This piece joins the two plastic halves of an exoskeleton's pelvic shell behind the wearer, and carries the battery box. Measure from its middle: x sideways, z up.

Each half has a flat 4 mm wall, 70 mm high, which falls 3 degrees forward from the middle. Its four M4 screws come from inside, at x = 15 and 45, z = ±24. For wider wearers each half must also fit 15 and 30 mm further out.

The box is 214 mm wide and holds a 1.6 kg battery. It has M4 inserts at x = ±88, z = ±24; their screws enter from the wearer's side, where the shell lies close against your piece.

With one leg driven forward and the other back, the halves twist against each other with 64 N m, and at the next step the other way. Count on no help from belt or wearer. Indoor use, 20 a year.

Twist sets the thickness. At the wide settings, unused screw holes lie in the load path, so the weakest section is 62 - 2 x 4 = 54 mm wide. At 4 mm thick the shear stress would be 3 x 64,000 / (54 x 4²) = 222 MPa. 7075-T6 yields in shear near 290 MPa; at 3 mm the stress would be 395 MPa.

But the twist reverses at every step, and under such a load even smooth 7075-T6 lasts only up to about 90 MPa in shear. A 4 mm plate would bear a single peak, but would be stressed 2.5 times too high for walking even away from its holes, and would crack from its threads. There the edge of each hole is pulled with up to four times the shear stress, and lasts only up to about 160 MPa. So the plate is 12 mm thick. In so thick a strip the factor 3 grows to 3.5: 3.5 x 64,000 / (54 x 12²) = 29 MPa, and 4 x 29 = 116 MPa at the holes. At 8 mm, where the factor is 3.3, these would still see 4 x 61 = 244 MPa. Softer 5052 lasts only up to about 115 MPa, which leaves the holes no margin.

The plate weighs 0.39 kg. The box's designer is asked to set the box 8 mm further back than a 4 mm plate would put it, on M4 x 16 screws, which reach 4 mm into its inserts.

The plate, 193 x 62 mm, is milled from 20 mm stock, with a bend of 6 degrees in the middle, so that each wing follows its shell half. The inside radius is 48 mm, four times the thickness. If this hard alloy were bent cold at 12 mm, it would need nine to ten times the thickness, or its outer face might crack.

Each wing has five columns of M4 threads, 15 mm apart. Two columns are used at a time, which gives the three widths. The four holes for the box are countersunk on the wearer's side, so that the heads stay clear of the shell. They stand square to the wings and so lean outward: set 87.5 mm from the middle, they meet the inserts at x = ±88.

CAD program (OpenSCAD, mm):

```openscad
// Back plate. X runs sideways, Y backward and Z up; the plate's middle stands near Y = 125.5, not at the origin.

$fn = 96;
eps = 0.01;

CLEAR = 4.5;
SINK = 8.96;  // ISO 10642 head

SHELL_HALF = 175;
SHELL_FLAT = 20;
BACK_R = 95;
DRAFT = 3;
BACK_T = 12;  // so thick because the twist reverses at every step
BACK_HALF = 96;
BACK_H = 62;
BACK_CORNER = 6;
BACK_ROWS = [-24, 24];
BACK_PITCH = 15;
BACK_STEPS_OUT = 2;  // each shell can be screwed on one or two columns further out
BACK_SCREWS = [BACK_PITCH, 3 * BACK_PITCH];  // from the middle
BOX_SCREW = 87.5;  // the box's screws lean outward, and come out at X = 88
BACK_COLUMNS = [BACK_SCREWS[0] : BACK_PITCH : BACK_SCREWS[1] + BACK_STEPS_OUT * BACK_PITCH];
BACK_PLAY = 0.25;

// From the end of the rear corner to the middle of the back, on the shell's outer face.
BACK_RUN = (SHELL_HALF - BACK_R + BACK_R * sin(DRAFT)) / cos(DRAFT);
BACK_Y = SHELL_FLAT + BACK_R * cos(DRAFT) + BACK_RUN * sin(DRAFT);

// The bend in the middle: its radius halfway through the plate, and its centre.
BEND_R = 4.5 * BACK_T;
BEND_OUT = BACK_T / 2 + BACK_PLAY - BEND_R;
BEND_Y = BACK_Y + BEND_OUT / cos(DRAFT);
STRAIGHT = BACK_HALF + BEND_OUT * tan(DRAFT);  // from the bend to either end

function face_end(r, side) = [
    side * (r * sin(DRAFT) + STRAIGHT * cos(DRAFT)),
    BEND_Y + r * cos(DRAFT) - STRAIGHT * sin(DRAFT)
];

// One face in edge view, from end to end; way is 1 toward +X, -1 toward -X.
function face(r, way) = [
    face_end(r, -way),
    for (a = [-DRAFT : 1 : DRAFT]) [way * r * sin(a), BEND_Y + r * cos(a)],
    face_end(r, way)
];

// On the wearer's face, so far from the middle on both sides: X outward along the plate, Y through it.
module on_back(run, z = 0) {
    for (side = [0, 1])
        mirror([side, 0, 0])
            translate([0, BEND_Y, 0])
                rotate([0, 0, -DRAFT])
                    translate([run + STRAIGHT - BACK_HALF, BEND_R - BACK_T / 2, z])
                        children();
}

module hole(d) {
    translate([0, -eps, 0])
        rotate([-90, 0, 0])
            cylinder(d = d, h = BACK_T + 2 * eps);
}

module countersink_hole() {
    hole(CLEAR);
    translate([0, -eps, 0])
        rotate([-90, 0, 0])
            cylinder(r1 = SINK / 2 + eps, r2 = 0, h = SINK / 2 + eps);
}

// What rounding takes off the two corners of an end.
module corners() {
    for (side = [0, 1])
        mirror([0, 0, side])
            translate([-BACK_CORNER, BACK_T / 2, BACK_H / 2 - BACK_CORNER])
                rotate([90, 0, 0])
                    linear_extrude(BACK_T + 2, center = true)
                        difference() {
                            square(BACK_CORNER + 1);
                            circle(BACK_CORNER);
                        }
}

module blank() {
    difference() {
        linear_extrude(BACK_H, center = true)
            polygon(concat(
                face(BEND_R + BACK_T / 2, 1),
                face(BEND_R - BACK_T / 2, -1)
            ));
        on_back(BACK_HALF) corners();
    }
}

difference() {
    blank();
    for (z = BACK_ROWS) {
        for (run = BACK_COLUMNS)
            on_back(run, z) hole(4);
        on_back(BOX_SCREW, z) countersink_hole();
    }
}
```
